Eight turns have to deliver a transformer's 24 V output: 3 A rms at 60 kHz. Mains windings lie directly under and over them, behind thin tape, so this winding must bring its own reinforced insulation for a 3 kV test.

Datum is the coil's axis and the lower flange's upper face. The tape underneath is 20.4 mm in diameter. Flanges are 8.5 mm apart. Depth is limited to 1.9 mm. A slot 4 mm wide, centred on the -x axis, lets the leads down. Four 0.8 mm pins wait at x -15.25, y ±3.81 and ±8.89, with joints 4.4 to 6.1 mm below datum; the start belongs on the +y pair and the finish on the -y pair.

Yearly need is 300,000.

Triple-insulated copper wire carries the reinforced barrier on itself, so the turns can use the full width without margins at the flanges.

Current at 60 kHz sinks only about 0.27 mm into copper, which speaks against one thick wire. Two wires of 0.6 mm in hand give 0.57 mm² and 5.3 A/mm², and each end gets a pin of its own. Over the insulation each wire is 0.8 mm. Four turns with their climb take 8.0 mm of the 8.5; a fifth would need 9.6. So the winding goes four turns up and four back, builds 1.76 mm with a tenth for bulk, and ends at the slot where it began.

The leads bend on 2.5 mm radii to spare the insulation. The finish pair mirrors the start pair. Only the turns on the pins are stripped.

CAD program (CadQuery, mm):

```python
"""Secondary winding. Two triple-insulated wires in hand, each end on a pin of its own.

z = 0 lies 10.2 below the lower flange's upper face. Leads are drawn as bare copper, 0.6; their insulation, 0.8 outside, is left out.
"""

import cadquery as cq

HALF_HEIGHT = 10.3
CORE_Z = 4.3
WINDOW_HEIGHT = 11.5
BACK = HALF_HEIGHT - WINDOW_HEIGHT / 2
TUBE_D = 16.5
FLANGE, CHANNEL, CHANNEL_DRAFT = 1.2, 8.8, 0.15  # walls that phenolic fills; the channel narrows toward the slides' parting
FLANGE_Z = CORE_Z + BACK
ROW_SPACING, PITCH, MIDDLE_PITCH = 30.5, 5.08, 7.62
PIN_D = 0.8
ROW_X = ROW_SPACING / 2
INNER_Y, MIDDLE_Y = (MIDDLE_PITCH / 2 + k * PITCH for k in range(2))
SECONDARY_PINS = [(-ROW_X, side * y) for side in (1, -1) for y in (INNER_Y, MIDDLE_Y)]  # two pairs
LOOP_Z, LOOP_END = 5.8, 4.1  # each lead's turns on its pin, clear of the board; only they are stripped and soldered
INNER, AUXILIARY, SECONDARY, OUTER = range(4)
LAYERS = [2, 2, 2, 1]  # with one pitch for the climb, a layer is 5.4, 2, 8 and 5.4 wide
WIRE = [0.4, 0.3, 0.6, 0.4]  # bare copper
COVERED = [0.45, 0.34, 0.8, 0.45]  # over the enamel, or the secondary's triple insulation
BULK, TAPE = 1.1, 0.1  # a wound layer stands a tenth higher than its wire
BUILDS = [BULK * layers * d for layers, d in zip(LAYERS, COVERED)]
LAYER_R = [TUBE_D / 2 + sum(BUILDS[:k]) + k * TAPE for k in range(4)]
COIL_Z, COIL_WIDTH = FLANGE_Z + FLANGE + CHANNEL_DRAFT, CHANNEL - 2 * CHANNEL_DRAFT
COIL_TOP = COIL_Z + COIL_WIDTH
RUN_IN = 2.5
ROOT, SECONDARY_BEND = 0.6, 2.5  # how deep a lead is drawn into its winding; the least radius on triple-insulated wire
ROOT_Z = COIL_Z + ROOT
SECONDARY_NEAR = [(-11.6, 0.6, ROOT_Z), (-11.6, 0.6, 8)], SECONDARY_BEND, 105
SECONDARY_FAR = [(-10.45, 0.95, ROOT_Z), (-10.45, 0.95, 7.1), (-13.3, 0.5, 3.7)], SECONDARY_BEND, 105


def lead(way, pin, wire, top=LOOP_Z, end=LOOP_END):
    """The centre line of a lead: along its way, then down round its pin."""
    corners, bends, heading = way
    helix = cq.Wire.makeHelix(
        1.1 * wire,
        top - end - wire,
        (PIN_D + wire) / 2 - 0.01,
        center=cq.Vector(0, 0, 0),
        dir=cq.Vector(0, 0, -1),
        lefthand=True,
    )
    place = cq.Location(cq.Vector(*pin, top - wire / 2), cq.Vector(0, 0, 1), heading + 90)
    loop = helix.moved(place).Edges()[0]
    start = loop.startPoint()
    run = cq.Wire.makePolygon([*corners, start - loop.tangentAt(0) * RUN_IN, start]).fillet(bends)
    return cq.Wire.assembleEdges(run.Edges() + [loop])


def swept(path, d):
    plane = cq.Plane(origin=path.startPoint(), normal=path.tangentAt(0))
    return cq.Workplane(plane).circle(d / 2).sweep(path)


def band(r, build, z=COIL_Z, top=COIL_TOP, wires=()):
    """The room that a winding or a tape fills, with the wires that leave it."""
    part = cq.Workplane("XY").workplane(offset=z).circle(r + build).circle(r).extrude(top - z)
    for wire in wires:
        part = part.union(wire)
    return part


secondary_near, secondary_far = (lead(way, pin, WIRE[SECONDARY]) for way, pin in zip((SECONDARY_NEAR, SECONDARY_FAR), SECONDARY_PINS))

starts = [swept(path, WIRE[SECONDARY]) for path in (secondary_near, secondary_far)]
finishes = [wire.mirror("XZ") for wire in starts]

result = band(LAYER_R[SECONDARY], BUILDS[SECONDARY], wires=starts + finishes)
```
